This duct surrounds a thruster's propeller and holds its motor in sea water, under about 22 N of thrust and 0.25 N m. With the middle of the mouth as datum and z forward along the shaft, the motor's 27 mm flange seats at z −7 on three M2 screws at 7.5 mm radius (78°, 198°, 318°); its 4 mm shaft ends at z −4.5, with an 8 mm shim and a 7 mm clip between z −6.9 and −5.8; blades sweep 28.3 mm radius round z −36; a 4.8 mm lead runs outward at 138°, sloping 18° aft, and crosses 31 mm radius at z −18.4. The vehicle's frame clears a 66.4 mm cylinder round the ring and has two bosses for 2.9 mm screws, at (27.5, 27.8, −29.8) and (−40.5, −3.7, −7.4), whose faces look aft at 36° to the shaft, along (−0.34, 0.48, −0.81); 6,000 are made a year.

A ring, a hub and struts in one piece suit moulding in PC-ABS at this number. The ring is 46 mm long. Its bore is narrowest, 58.6 mm, and its outside widest, 65.6 mm, at the same place 14 mm behind the mouth. Both halves of the tool draw away from there, except at the lugs and the tongue. If the outside narrowed between the widest place and these as it does elsewhere, by up to 0.19 mm, it would catch the half which shapes their near faces. So it widens there by 0.5° toward each of them instead, to 33 mm radius at most; the frame clears 33.2 mm. The blades keep about 1.2 mm of clearance.

Three struts carry a hollow nose cone, and the motor's screws pass between them. One strut is 8.4 mm wide and covers the lead on its way out. The lead then leaves through a 5 mm hole. Beside it stands a tongue, 4.4 mm wide with a broader end, to which a cable tie holds the lead so that pulls don't reach the motor.

Two lugs 3 mm thick lie flat on the frame's bosses, so they slant across the ring. Their 3.2 mm holes and the lead's hole don't lie along the draw, and are drilled in a jig.

CAD program (build123d, mm):

```python
"""Duct A, from the middle of its mouth, z forward along the shaft.

DUCT_LUGS and MOUTH count from the middle of the vehicle's camera bezel instead: x across, y aft, z up.
"""

from collections import namedtuple
from math import cos, degrees, hypot, radians, sin
from build123d import *

SIDES = (1, -1)
Drilled = namedtuple("Drilled", "at along d depth tap tap_depth countersink ream pitch", defaults=(0, 0, 0, 0, 0))
Turned = namedtuple("Turned", "outside inside threads reliefs", defaults=((), (), ()))


def polar(r, degrees, z=0):
    return Vector(r * cos(radians(degrees)), r * sin(radians(degrees)), z)


FRAME_SPAN = 448  # from the front frame's origin to the rear frame's
MIDDLE = FRAME_SPAN / 2
DUCT_LUGS = [(117.5, 57, 61.5), (41.5, 47, 46)]  # seats on the frame
LUG_THICK = 3
MOUTH = (78, 29, 53)
THRUSTER_RISE, THRUSTER_TOE = 31, 20
DUCT_LENGTH, DUCT_WAIST, DUCT_R, THROAT_R = 46, -14, 32.8, 29.3
HUB_SEAT = -7
WIDE_STRUT = 138
STRUT = [(8, HUB_SEAT, 2.5), (12.2, HUB_SEAT, 1.3), (31, DUCT_WAIST - 0.5, -4)]  # radius, lower and upper edge
MOTOR_SCREWS = [polar(7.5, WIDE_STRUT - 60 + 120 * k) for k in range(3)]
MOTOR_SCREW_SEAT = -4.5
MOTOR_D = 27
LEAD_Z = -12.7
LEAD_SLOPE = 18
LEAD_HOLE = 5
LEAD_TIE = 24
TIE_TONGUE = (4.4, 2)
TONGUE_DROP = LEAD_HOLE / 2 + 0.05
FLARE_LENGTH, FLARE = 24, 0.21  # from the waist toward a lug or the tongue the outside's radius grows at this rate, or 0.5 degrees


def place(origin, z=(0, 0, 1), x=None):
    return Plane(origin=origin, z_dir=z, x_dir=x).location


def broken(points):
    """A profile with its chamfers worked in, as (radius, z, arc radius)."""
    corners = [Vector(p[0] / 2, p[1]) for p in points]
    out = []
    for k, (point, at) in enumerate(zip(points, corners)):
        size, arc = (*point[2:], 0, 0)[:2]
        ends = [at + (other - at).normalized() * size for other in (corners[k - 1], corners[(k + 1) % len(corners)])] if size else [at]
        out += [(p.X, p.Y, arc) for p in ends]
    return out


def half_section(piece):
    """The closed half section of a turned piece: up its outside and back down its inside."""
    first, last, inside = piece.outside[0][1], piece.outside[-1][1], list(piece.inside)
    inside = [(0, first)] * (not inside or inside[0][1] > first) + inside + [(0, last)] * (not inside or inside[-1][1] < last)
    return broken([*piece.outside, *inside[::-1]])


def section(piece):
    points = half_section(piece)
    with BuildSketch(Plane.XZ) as sketch:
        with BuildLine():
            for a, b in zip(points, points[1:] + points[:1]):
                if b[2]:
                    RadiusArc(a[:2], b[:2], -b[2])
                elif a[:2] != b[:2]:
                    Line(a[:2], b[:2])
        make_face()
        for relief in piece.reliefs:
            with Locations((0, relief.start)):
                Rectangle(relief.d / 2, relief.end - relief.start, align=Align.MIN, mode=Mode.SUBTRACT)
    return sketch.sketch


def pin(at, along, d, length, end_d=None):
    plane = Plane(origin=at, z_dir=along)
    return Solid.make_cylinder(d / 2, length, plane) if end_d is None else Solid.make_cone(d / 2, end_d / 2, length, plane)


def drill(holes):
    """Cuts drilled, tapped, reamed and countersunk holes into the piece that is being built."""
    for h in holes:
        point, start = 0.3 * h.d, h.at - h.along * 0.5
        add([pin(start, h.along, h.ream or h.d, h.depth - point + 0.5), pin(h.at + h.along * (h.depth - point), h.along, h.d, point, 0)], mode=Mode.SUBTRACT)
        if h.tap:
            add(pin(start, h.along, h.tap, h.tap_depth + 0.5), mode=Mode.SUBTRACT)
        if h.countersink:
            add(pin(start, h.along, h.countersink + 1, h.countersink / 2, 1), mode=Mode.SUBTRACT)


def turned(piece, holes=()):
    with BuildPart() as part:
        revolve(section(piece))
        drill(holes)
    return part.part


def facet(points):
    return Face(Wire.make_polygon(points))


def ruled(*outlines):
    return Solid.make_loft([Wire.make_polygon(points) for points in outlines], ruled=True)


def thruster_place(x, z, front=1):
    toe, rise = radians(THRUSTER_TOE), radians(THRUSTER_RISE)
    return place((x * MOUTH[0], MIDDLE + front * (MOUTH[1] - MIDDLE), z * MOUTH[2]), (-x * sin(toe) * cos(rise), -front * cos(toe) * cos(rise), z * sin(rise)), (x * cos(toe), -front * sin(toe), 0))


def duct_lug(lug, grow=0):
    """A lug's outline, drawn out along the duct, and the plane of its seat."""
    duct = Plane(thruster_place(1, 1))
    seat = Plane(origin=duct.to_local_coords(Vector(lug)), z_dir=duct.to_local_coords(duct.origin + (0, 1, 0)))
    middle = seat.origin + seat.z_dir * LUG_THICK / 2
    out = Vector(middle.X, middle.Y).normalized()
    reach, side = hypot(middle.X, middle.Y), out.rotate(Axis.Z, 90)
    corners = [(31.5, 6 + grow), (reach + 2 + grow, 4.2 + grow), (reach + 3.6 + grow, 2 + grow)]
    outline = [out * r + side * w for r, w in corners] + [out * r - side * w for r, w in corners[::-1]]
    return Solid.extrude(facet([p + (0, 0, 5) for p in outline]), (0, 0, -DUCT_LENGTH - 10)), seat


def lead_way():
    """Where the motor's cable leaves the stator, and its way under the wide strut."""
    return polar(MOTOR_D / 2, WIDE_STRUT, LEAD_Z), polar(cos(radians(LEAD_SLOPE)), WIDE_STRUT, -sin(radians(LEAD_SLOPE)))


def lead_tie_place():
    """On the lead's axis, z along it and y toward the duct's mouth."""
    start, along = lead_way()
    return place(start + along * LEAD_TIE, along, polar(1, WIDE_STRUT + 90))


def tie_tongue(grow=0):
    """The outline of the tongue under the lead, drawn out along the duct, and the plane that the lead lies on. Its wide end keeps the tie on."""
    half, reach = TIE_TONGUE[0] / 2 + grow, MOTOR_D / 2 + LEAD_TIE * cos(radians(LEAD_SLOPE))
    corners = [(31.5, half), (reach + 1 - grow, half), (reach + 1 - grow, half + 1.2), (reach + 3 + grow, half + 1.2)]
    prism = Solid.extrude(facet([(r, side * w, 5) for side in SIDES for r, w in corners[::side]]), (0, 0, -DUCT_LENGTH - 10))
    return prism.rotate(Axis.Z, WIDE_STRUT), Plane(lead_tie_place() * place((0, -TONGUE_DROP, 0), (0, -1, 0)))


def duct_tabs(grow=0):
    return [*((*duct_lug(lug, grow), LUG_THICK) for lug in DUCT_LUGS), (*tie_tongue(grow), TIE_TONGUE[1])]


def duct_holes():
    start, along = lead_way()
    seats = [duct_lug(lug)[1] for lug in DUCT_LUGS]
    return [Drilled(start + along * 21, -along, LEAD_HOLE, 8), *(Drilled(s.origin + s.z_dir * LUG_THICK, -s.z_dir, 3.2, LUG_THICK + 1.2) for s in seats)]


hand = 1
drilled = True

with BuildPart() as duct:
    revolve(section(Turned([(62, -DUCT_LENGTH, 0.3), (2 * DUCT_R - 0.4, -35), (2 * DUCT_R, DUCT_WAIST), (65, 0, 0.4)], [(59.2, -DUCT_LENGTH, 0.3), (2 * THROAT_R, DUCT_WAIST), (61.6, 0, 0.4)])))
    revolve(section(Turned([(24, HUB_SEAT), (2.5, 9, 0, 24)])))  # nose cone
    for k in range(3):
        if k:
            strut = ruled(*[[(r, -1.1, low), (r, 1.1, low), (r, 0.6, high), (r, -0.6, high)] for r, low, high in STRUT])
        else:
            strut = ruled(*[[(r, -4.2, low), (r, 4.2, low), (r, 3.2, low + 3.2), (r, -3.2, low + 3.2)] for r, low, high in STRUT])
        add(strut.rotate(Axis.Z, WIDE_STRUT + 120 * k))
    bosses = [pin(p + (0, 0, HUB_SEAT), (0, 0, 1), 7, 16, 7.5) for p in MOTOR_SCREWS]
    add(turned(Turned([(19.4, HUB_SEAT), (2, 6.3, 0, 22)])).cut(*bosses), mode=Mode.SUBTRACT)
    add(pin((0, 0, HUB_SEAT), (0, 0, 1), 9, 1.8, 8.8), mode=Mode.SUBTRACT)  # room for the shaft's shim and clip
    for p in MOTOR_SCREWS:
        add([pin(p + (0, 0, MOTOR_SCREW_SEAT), (0, 0, 1), 4.2, 14, 4.6), pin(p + (0, 0, HUB_SEAT), (0, 0, 1), 2.3, 3)], mode=Mode.SUBTRACT)
    for prism, seat, thick in duct_tabs():
        add(prism.split(seat, Keep.TOP).split(seat.offset(thick), Keep.BOTTOM))
        # the flare from the waist to the tab, which frees the tool half that shapes the tab's near face; it ends inside the tab
        end, near = (-1, Keep.BOTTOM) if seat.origin.Z < DUCT_WAIST else (1, Keep.TOP)
        add(prism.split(seat.offset(thick / 2), near) & pin((0, 0, DUCT_WAIST), (0, 0, end), 2 * DUCT_R, FLARE_LENGTH, 2 * (DUCT_R + FLARE)))
    drill(duct_holes() * drilled)
    if hand < 0:
        mirror(about=Plane.XZ, mode=Mode.REPLACE)

result = duct.part
```
